- Base of a desk fan: a C-shaped housing, open at 40°, round a tilting head. Datum: middle of the pivot axis; x right, y up, z forward; angles from +x.
- Head: sweeps radius 73, its sides at x = ±71.6; Ø10.8 stubs reach x = ±84, each with an O-ring at x = ±74.6 that rubs in its seat and holds the tilt. The motor's two Ø1.1 leads leave by the right stub and need a grip. From x = ±78 outward, backward-pointing lugs (tip radius 2.8, centred 7.6 off the axis) must stop at ±45°, 265 N each.
- Front cover: 2.2 thick, R98.5 about C (-5, -4.2) at z = 24. Its screw ears end at z = -7, radius 84.5, at -9, 9, 72, 100, 133, 171, 189, 213, 280°. Screws 2.6 x 10, from behind.
- About C: cell Ø18.6 x 68, square to the 245° ray at radius 81.5, z = -20; board 54 x 35 x 1.6 at -30°, radius 90, two Ø7 buttons outward, USB-C plug (12.5 x 6.7) from behind, charge lamp 10.5 beside it on the lower side.
- Ø12 ABS legs, about C: front ±37° from the bottom, z = 15.5, splayed 28°; rear ±35°, z = -27.5, splayed 45° and raked back 40°.
- 30 N on top; 200,000 yearly.

All that goes inside loads from the front and the screws come from behind, so the shell is an open trough moulded in ABS and drawn along z. Its wall is 1.8 mm with 1° of draft. ABS also lets the ABS legs be cemented on.

The throat's 75.5 mm radius leaves 2.5 mm round the sweeping head; the pivot seats stand in to x = ±72, 0.4 mm from its sides. The rim keeps a 1.2 mm lip, and the rest of the wall is a ledge for the cover's edge.

Ten bulkheads hold the trough in shape under the hand on top, and four more back up the screws beside the pivots. Each pivot seat is the rear half of an 11.1 mm bore, so the head can be laid in. Ribs 8.2 mm above and below the axis catch the lugs at 45°.

Slots along z take the board, and a cradle with end stops takes the cell. The plug's recess is 13 x 7.2 mm, with its floor inside the wall. Pegs for the legs and the button holes lie across the pull, so slides form them.

The part in FreeCAD (millimetres):

```python
"""Frame shell."""

import FreeCAD as App
import Part
from FreeCAD import Vector
from math import cos, radians, sin, sqrt, tan


def polar(r, angle, z=0):
    return Vector(r * cos(radians(angle)), r * sin(radians(angle)), z)


def slope(angle):
    return tan(radians(angle))


def turn(angle, origin=Vector(0, 0, 0)):
    return App.Placement(origin, App.Rotation(Vector(0, 0, 1), angle))


def plane(origin, x, z):
    """A place from its origin and the directions of its x and z axes."""
    return App.Placement(origin, App.Rotation(x, z.cross(x), z, "ZXY"))


WALL, RIB_T, DRAFT, RIB_DRAFT, PLAY, TIGHT = 1.8, 1.6, 1, 0.6, 0.15, 0.1
FRAME_R, THROAT_R, FRONT = 100, 75.5, 24
OPENING_AT, ECCENTRIC, TIP_OFFSET, TIP_R = 40, 6.5, 24.5, 18
DISH_WALL, DISH_FROM, DISH_TO = 2.2, 25, 65  # the dish leans from the axis by these angles at throat and rim
LIP_T = 1.2  # the rim round the diffuser; the rest of the wall is a ledge for its edge
BACK = -40
BACK_EDGE_R = 4
FLARE_R = 5
GATE_AT, RELIEF_W, RELIEF_DEPTH = OPENING_AT + 180, 4, 0.3  # room in the rim for the diffuser's gate
TONGUE_END = -7
BULKHEADS = (86, 100, 116, 133, 146, 159, 201, 213, 280, 297)
CENTRE, FLOOR = polar(-ECCENTRIC, OPENING_AT), BACK + WALL
SCREW_CLEAR_D = 3.2
WELL_R = 84.5
WELL_D = 5.7
WELL_WALL = 1.2
SEAT_T = 2.8
PIVOT_WELLS = (-9, 9, 171, 189)
WELL_ANGLES = (*PIVOT_WELLS, 72, 100, 133, 213, 280)
# each well's seam faces the pivot axis, where the lugs' stops cover it
WELLS = [
    turn(180 if sin(radians(angle)) > 0 else 0, polar(WELL_R, angle, TONGUE_END))
    for angle in WELL_ANGLES
]
COWL_D = 13.6
COWL_X = 72
STUB_D = 10.8
STUB_END, TILT, STOP_T = 84, 45, 1.6
LUG_X = 78
LUG_REACH = 7.6
LUG_TIP_R = 2.8
LUG_TIP = polar(LUG_REACH, TILT - 90)  # across and along the air, at the end of its swing
LEG_AT = 37
LEG_SPLAY = 28
LEG_D = 12
LEG_Z = 15.5
COLLAR = 0.8
COLLAR_H = 3.2
PEG_INNER, PEG_OUTER, PEG_T, PEG_L, PEG_BORE = 4.2, 3.2, 4.6, 7, 2.2
SLIDES_AT = 45  # the shell's side cores draw this far from upright, and the legs' collars taper to suit
PEG_LEAN = SLIDES_AT - LEG_SPLAY + DRAFT
REAR_AT = 35
REAR_Z = -27.5
REAR_COLLAR = 0.4
RAKE = 40
FIN_W = 10
PANEL_AT = -30
BOARD_R = 90
BOARD_L = 54
BOARD_T = 1.6
SLOT_DEPTH = 1.5
SLOT_H = 19
BUTTON_V = 14
BUTTON_PITCH = 14
BUTTON_D = 7
FLANGE_D = 9
FLANGE_T = 1.2
PANEL_T = 1.3
SWITCH_H = 5
USB_H, USB_OPENING, USB_RECESS = 1.6, (10.5, 4.1), (13, 7.2)  # for a USB-C receptacle and its plug's 12.5 x 6.7 body
USB_SEAT_T = 1.2  # the recess's floor lies inside the wall, so that the plug goes home while the board gives
BUTTONS = [Vector(BUTTON_PITCH / 2, BUTTON_V, 0), Vector(-BUTTON_PITCH / 2, BUTTON_V, 0)]
WINDOW_U = -10.5
WINDOW_D = 2
GRIP_R = 90.8
GRIP_W = 0.9
GRIP_DEPTH = 2.6
CELL_AT, CELL_R, CELL_Z, CELL_D, CELL_L, CRADLES = 245, 81.5, -20, 18.6, 68, [(-16, 0), (16, 0)]  # protected 18650
PANEL = plane(CENTRE + polar(BOARD_R, PANEL_AT, FLOOR), polar(1, PANEL_AT + 90), polar(1, PANEL_AT))
CRADLE = turn(CELL_AT + 90, CENTRE + polar(CELL_R, CELL_AT, CELL_Z))


def leg_seat(side, at, splay, collar, z):
    """A leg's shoulder: z points up its peg, and x to its outer side."""
    down = polar(1, 270 + side * splay)
    root = CENTRE + polar(FRAME_R, 270 + side * at, z)
    return plane(root + down * collar, polar(1, 270 + side * (splay + 90)), down * -1)


SIDES = (-1, 1)
LEG_SEATS = [leg_seat(side, LEG_AT, LEG_SPLAY, COLLAR, LEG_Z) for side in SIDES]
REAR_SEATS = [leg_seat(side, REAR_AT, SLIDES_AT, REAR_COLLAR, REAR_Z) for side in SIDES]

# all that lies in front of the pivot axis
AHEAD = Part.makeBox(3 * FRAME_R, 3 * FRAME_R, 3 * FRAME_R, Vector(-1.5 * FRAME_R, -1.5 * FRAME_R, 0))


def placed(part, *places):
    """A copy of the part at each place."""
    copies = []
    for place in places:
        copy = part.copy()
        copy.Placement = place.multiply(copy.Placement)
        copies.append(copy)
    return copies


def path(start, *steps):
    """A wire of lines, each to a point, and of arcs, each through a middle to an end."""
    edges, at = [], start
    for step in steps:
        if isinstance(step, tuple):
            middle, end = step
            edges.append(Part.Arc(at, middle, end).toShape())
        else:
            end = step
            edges.append(Part.LineSegment(at, end).toShape())
        at = end
    return Part.Wire(edges)


def rectangle(x, y, z, length, width):
    """A rectangle about a point."""
    corners = [(-1, -1), (1, -1), (1, 1), (-1, 1), (-1, -1)]
    return Part.makePolygon([Vector(x + i * length / 2, y + j * width / 2, z) for i, j in corners])


def rounded(length, width, r=1):
    """A rectangle about the origin, with round corners."""
    x, y, bend = length / 2, width / 2, r * (1 - sqrt(0.5))
    return path(
        Vector(r - x, -y, 0),
        Vector(x - r, -y, 0),
        (Vector(x - bend, bend - y, 0), Vector(x, r - y, 0)),
        Vector(x, y - r, 0),
        (Vector(x - bend, y - bend, 0), Vector(x - r, y, 0)),
        Vector(r - x, y, 0),
        (Vector(bend - x, y - bend, 0), Vector(-x, y - r, 0)),
        Vector(-x, r - y, 0),
        (Vector(bend - x, bend - y, 0), Vector(r - x, -y, 0)),
    )


def slot_outline(length, width, z):
    """A slot with round ends along x, centred on the z axis."""
    x, r = (length - width) / 2, width / 2
    return path(
        Vector(-x, r, z),
        Vector(x, r, z),
        (Vector(x + r, 0, z), Vector(x, -r, z)),
        Vector(-x, -r, z),
        (Vector(-x - r, 0, z), Vector(-x, r, z)),
    )


def lowest_edges(body):
    """The edges of the lowest face."""
    return min(body.Faces, key=lambda face: face.CenterOfMass.z).Edges


def turned(points):
    """A solid of revolution about z from (radius, height) points."""
    profile = Part.makePolygon([Vector(0, r, z) for r, z in points + points[:1]])
    return Part.Face(profile).revolve(Vector(0, 0, 0), Vector(0, 0, 1), 360)


def drafted(x, y, length, width, start, end, angle=RIB_DRAFT):
    """A bar raised from one height to another, narrowing as it goes."""
    lost = 2 * abs(end - start) * slope(angle)
    return Part.makeLoft(
        [rectangle(x, y, start, length, width), rectangle(x, y, end, length - lost, width - lost)], True
    )


def post(d, start, end, angle=RIB_DRAFT):
    """A round raised from one height to another, narrowing as it goes."""
    tip = d / 2 - abs(end - start) * slope(angle)
    return turned([(0, start), (d / 2, start), (tip, end), (0, end)])


def pins(d, start, end):
    """A round on each side of the pivot axis."""
    pin = Part.makeCylinder(d / 2, end - start, Vector(start, 0, 0), Vector(1, 0, 0))
    return Part.makeCompound([pin, pin.mirror(Vector(0, 0, 0), Vector(1, 0, 0))])


def outline(inset, z):
    """The frame's outline at one height, with x towards the opening."""
    rim_inset = inset + (FRONT - z) * slope(DRAFT)
    centre, along, square = Vector(-ECCENTRIC, 0, 0), polar(1, OPENING_AT), polar(1, OPENING_AT - 90)
    across = TIP_OFFSET - TIP_R
    reach = centre.dot(along) + sqrt((FRAME_R - TIP_R) ** 2 - (across - centre.dot(square)) ** 2)
    tip, tip_r = along * reach + square * across, TIP_R - rim_inset
    out = (tip - centre).normalize()
    # the round at the root of the opening lies within the throat
    root, root_r = Vector((TIP_OFFSET + TIP_R) / sin(radians(OPENING_AT)), 0, 0), TIP_R + rim_inset

    outer = tip + out * tip_r
    middle = tip + (out + square).normalize() * tip_r
    inner = tip + square * tip_r
    notch = root - square * root_r
    place = turn(OPENING_AT, Vector(0, 0, z))

    def at(x, y):
        return place.multVec(Vector(x, y, 0))

    return path(
        at(outer.x, outer.y),
        (at(-ECCENTRIC - FRAME_R + rim_inset, 0), at(outer.x, -outer.y)),
        (at(middle.x, -middle.y), at(inner.x, -inner.y)),
        at(notch.x, -notch.y),
        (at(root.x - root_r, 0), at(notch.x, notch.y)),
        at(inner.x, inner.y),
        (at(middle.x, middle.y), at(outer.x, outer.y)),
    )


def crescent(inset):
    """The frame's drafted outline with its opening and round tips, set in from the outer skin."""
    body = Part.makeLoft([outline(inset, FRONT + 2), outline(inset, BACK + inset)], True, True)
    return body.makeFillet(BACK_EDGE_R - inset, lowest_edges(body))


def throat(inset, top):
    """The bore for the head, flared at the back."""
    r, z = THROAT_R + inset, BACK + inset
    foot = r - z * slope(DRAFT)
    flare_r = FLARE_R - inset
    run = flare_r * slope((90 - DRAFT) / 2)  # from the corner to each end of its round
    halfway = radians(225 + DRAFT / 2)

    def at(x, y):
        return polar(x, OPENING_AT, y)

    profile = path(
        at(0, top),
        at(r - top * slope(DRAFT), top),
        at(foot - run * sin(radians(DRAFT)), z + run * cos(radians(DRAFT))),
        (
            at(foot + run + flare_r * cos(halfway), z + flare_r + flare_r * sin(halfway)),
            at(foot + run, z),
        ),
        at(foot + FLARE_R, z),
        at(foot + FLARE_R, z - 1),
        at(0, z - 1),
        at(0, top),
    )
    return Part.Face(profile).revolve(Vector(0, 0, 0), Vector(0, 0, 1), 360)


def dish(depth):
    """All that lies in front of the trumpet-shaped face, taken a depth behind it."""
    start, end = polar(1, DISH_FROM), polar(1, DISH_TO)
    sections = []
    for angle in range(DISH_FROM - 10, DISH_TO + 11, 10):
        way = polar(1, angle)
        out, up = (start.x - way.x) / (start.x - end.x), (way.y - start.y) / (end.y - start.y)
        middle = CENTRE * out + Vector(0, 0, up * FRONT - depth * way.y)
        circle = Part.Wire(Part.makeCircle(THROAT_R + out * (FRAME_R - THROAT_R) + depth * way.x))
        sections += placed(circle, turn(OPENING_AT, middle))
    body = Part.makeLoft(sections, True, False, False, 8)
    return body.fuse(Part.Face(sections[-1]).extrude(Vector(0, 0, FRONT)))


def shell_room():
    """The hollow of the trough."""
    return crescent(WALL).cut(throat(WALL, 0))


def rebate():
    """The step in the rim that takes the diffuser's edge."""
    relief = drafted(FRAME_R - LIP_T, 0, 2 * RELIEF_DEPTH, RELIEF_W, FRONT + 1, FRONT - 2 * DISH_WALL, DRAFT)
    return (
        crescent(LIP_T)
        .fuse(placed(relief, turn(GATE_AT, CENTRE)))
        .common(dish(DISH_WALL + TIGHT))
        .common(AHEAD)
    )


def well():
    """The way for a screw and its driver, from the back of the shell."""
    depth = TONGUE_END - BACK
    mouth = WELL_D / 2 + depth * slope(RIB_DRAFT)
    return turned([(0, 0), (SCREW_CLEAR_D / 2, 0), (SCREW_CLEAR_D / 2, -SEAT_T), (WELL_D / 2, -SEAT_T), (mouth, -depth), (0, -depth)])


def button_recess():
    """A shallow dish in the outer wall, with a hole for each button"""
    lean, land = 90 - SLIDES_AT + PANEL_AT + 3, SWITCH_H + FLANGE_T
    height, width = 4, FLANGE_D + 1
    grown = 2 * height * slope(2 * lean)
    recess = Part.makeLoft(
        [
            slot_outline(BUTTON_PITCH + width, width, land + PANEL_T),
            slot_outline(BUTTON_PITCH + width + grown, width + grown, land + PANEL_T + height),
        ],
        True,
    ).translated(Vector(0, BUTTON_V, 0))
    hole = post(BUTTON_D, land - 0.5, land + 1.5, -lean)
    recess = recess.fuse([hole.translated(at) for at in BUTTONS])
    return placed(recess, PANEL)


def peg():
    """A leg's tenon: two parallel cheeks take the cement, and the sloped inner edge keys it"""
    points = [
        (-PEG_INNER, 0),
        (PEG_L * slope(PEG_LEAN) - PEG_INNER, -PEG_L),
        (PEG_OUTER - PEG_L * slope(DRAFT), -PEG_L),
        (PEG_OUTER, 0),
        (-PEG_INNER, 0),
    ]
    profile = Part.makePolygon([Vector(x, -PEG_T / 2, z) for x, z in points])
    body = Part.Face(profile).extrude(Vector(0, PEG_T, 0))
    body = body.makeFillet(1, [edge for edge in body.Edges if edge.BoundBox.ZLength > PEG_L / 2])
    return body.makeChamfer(0.3, lowest_edges(body))


def fin(side):
    """A rear leg's tenon: its cheeks take the cement, and its front edge follows the rake"""
    sections = []
    for depth in (0, PEG_L):
        lost, lean = depth * slope(RAKE), 2 * depth * slope(DRAFT)
        section = rounded(PEG_T - lean, FIN_W - lean - lost)
        sections.append(section.translated(Vector(0, side * lost / 2, -depth)))
    return Part.makeLoft(sections, True)


def rear_stud(side):
    rings = []
    for grown, z in ((0.1, 0), (0.4, COLLAR_H)):
        centre = Vector(0, -side * 0.3, z)
        major = Vector(0, LEG_D / 2 / cos(radians(RAKE)) + grown, 0)
        minor = Vector(-LEG_D / 2 - grown, 0, 0)
        rings.append(Part.Wire(Part.Ellipse(centre + major, centre + minor, centre).toShape()))
    collar = Part.makeLoft(rings, True)
    depth = PEG_L + 1 + REAR_COLLAR
    lost = 2 * depth * slope(DRAFT)
    core = Part.makeLoft(
        [
            slot_outline(FIN_W - 3, PEG_BORE - 0.3, -PEG_L - 1),
            slot_outline(FIN_W - 3 - lost, PEG_BORE - 0.3 - lost, -PEG_L - 1 + depth),
        ],
        True,
    ).rotated(Vector(0, 0, 0), Vector(0, 0, 1), 90)
    return collar.fuse(fin(side)).cut(core)


inside = Part.makeCompound(
    placed(post(WELL_D + 2 * WELL_WALL, 0, BACK - TONGUE_END, -RIB_DRAFT), *WELLS)
)
# bulkheads keep the trough in shape under a load on the arm; at the pivots they run from the wells outward
for angles, start in ((BULKHEADS, THROAT_R), (PIVOT_WELLS, WELL_R)):
    end = FRAME_R + ECCENTRIC
    rib = drafted((start + end) / 2, 0, end - start, RIB_T, BACK, TONGUE_END - 0.3)
    inside = inside.fuse(placed(rib, *[turn(angle) for angle in angles]))
grip = drafted(GRIP_R, 0, GRIP_W, 2 * RIB_T, TONGUE_END - GRIP_DEPTH, 0, -DRAFT)
inside = inside.cut(placed(grip, turn(WELL_ANGLES[0])))

# two slots for the board, a rib behind each switch, a floor for the plug's recess, and a flat land for the buttons' flanges;
# the board can float back 0.3 at the switches, so that no stack of tolerances holds one down
board_place = turn(PANEL_AT, CENTRE)
for side in SIDES:
    slot = drafted(BOARD_R + 3, side * BOARD_L / 2, 13, 2 * SLOT_DEPTH + 0.5, BACK, FLOOR + SLOT_H)
    rib = drafted(BOARD_R - 7, side * BUTTON_PITCH / 2, 12, RIB_T, BACK, FLOOR + SLOT_H)
    inside = inside.fuse(placed(slot, board_place) + placed(rib, board_place))
usb_floor = drafted(BOARD_R + 4, 0, 8, USB_RECESS[0] + 2 * RIB_T, BACK, FLOOR + USB_SEAT_T)
board = drafted(BOARD_R - BOARD_T / 2, 0, BOARD_T + 2 * PLAY, BOARD_L + 0.4, FLOOR, 0, -RIB_DRAFT)
land = BOARD_R + SWITCH_H + FLANGE_T - (WALL + BUTTON_V - FLANGE_D / 2) * slope(RIB_DRAFT)
button_land = drafted(land + 3, 0, 6, 34, BACK, FLOOR + BUTTON_V + FLANGE_D / 2 + 1)
inside = (
    inside.fuse(placed(usb_floor, board_place))
    .cut(placed(board, board_place))
    .fuse(placed(button_land, board_place))
)

# the cell's cradle, and its end stops with their gussets
for side in SIDES:
    stop = drafted(side * (CELL_L + RIB_T + 0.6) / 2, -4, RIB_T, 14, BACK - CELL_Z, 0)
    gusset = drafted(side * (CELL_L + RIB_T + 6) / 2, 1, 6, RIB_T, BACK - CELL_Z, -1)
    inside = inside.fuse(placed(stop, CRADLE) + placed(gusset, CRADLE))
for x, y in CRADLES:
    inside = inside.fuse(placed(drafted(x, y, RIB_T, 34, BACK - CELL_Z, -3), CRADLE))
cell = Part.makeCylinder(CELL_D / 2, CELL_L, Vector(-CELL_L / 2, 0, 0), Vector(1, 0, 0))
inside = inside.cut(placed(cell, CRADLE))

# a rib at each end of each lug's swing
lug_stop = drafted(0, 0, 8, STOP_T - 2 * LUG_TIP_R * slope(RIB_DRAFT), LUG_TIP.y + LUG_TIP_R, BACK, -RIB_DRAFT)
stop_x, stop_y = LUG_X + 2, LUG_TIP.x + LUG_TIP_R + STOP_T / 2
inside = inside.fuse(
    [lug_stop.translated(Vector(i * stop_x, j * stop_y, 0)) for i in SIDES for j in SIDES]
)

peg_bore = (
    post(PEG_BORE, -PEG_L - 1, COLLAR, DRAFT)
    .rotated(Vector(0, 0, 0), Vector(0, 1, 0), LEG_SPLAY - SLIDES_AT)
    .translated(Vector(-1.3, 0, 0))
)
stud = peg().fuse(post(LEG_D, 0, COLLAR_H, -PEG_LEAN)).cut(peg_bore)

shell = crescent(0).cut(throat(0, FRONT)).cut(dish(-0.3))
shell = shell.fuse(placed(stud, *LEG_SEATS))
for side, seat in zip(SIDES, REAR_SEATS):
    shell = shell.fuse(placed(rear_stud(side), seat))
shell = shell.cut(shell_room().cut(inside)).cut(rebate())
# the rear halves of the pivot seats
shell = shell.fuse(pins(COWL_D, COWL_X, THROAT_R + 1).cut(AHEAD))
shell = shell.cut(pins(STUB_D + 2 * PLAY, COWL_X, STUB_END))
shell = shell.cut(placed(well(), *WELLS))
shell = shell.cut(button_recess())
usb_place = turn(PANEL_AT + 90, PANEL.multVec(Vector(0, -WALL, USB_H)))
for size, depth in ((USB_RECESS, WALL), (USB_OPENING, WALL + USB_SEAT_T)):
    usb = Part.Face(rounded(*size)).extrude(Vector(0, 0, depth))
    shell = shell.cut(placed(usb, usb_place))
window_at = PANEL.multVec(Vector(WINDOW_U, -WALL, WINDOW_D / 4))
shell = shell.cut(Part.makeCylinder(WINDOW_D / 2, WALL, window_at))

result = shell.removeSplitter()
Part.show(result)
```
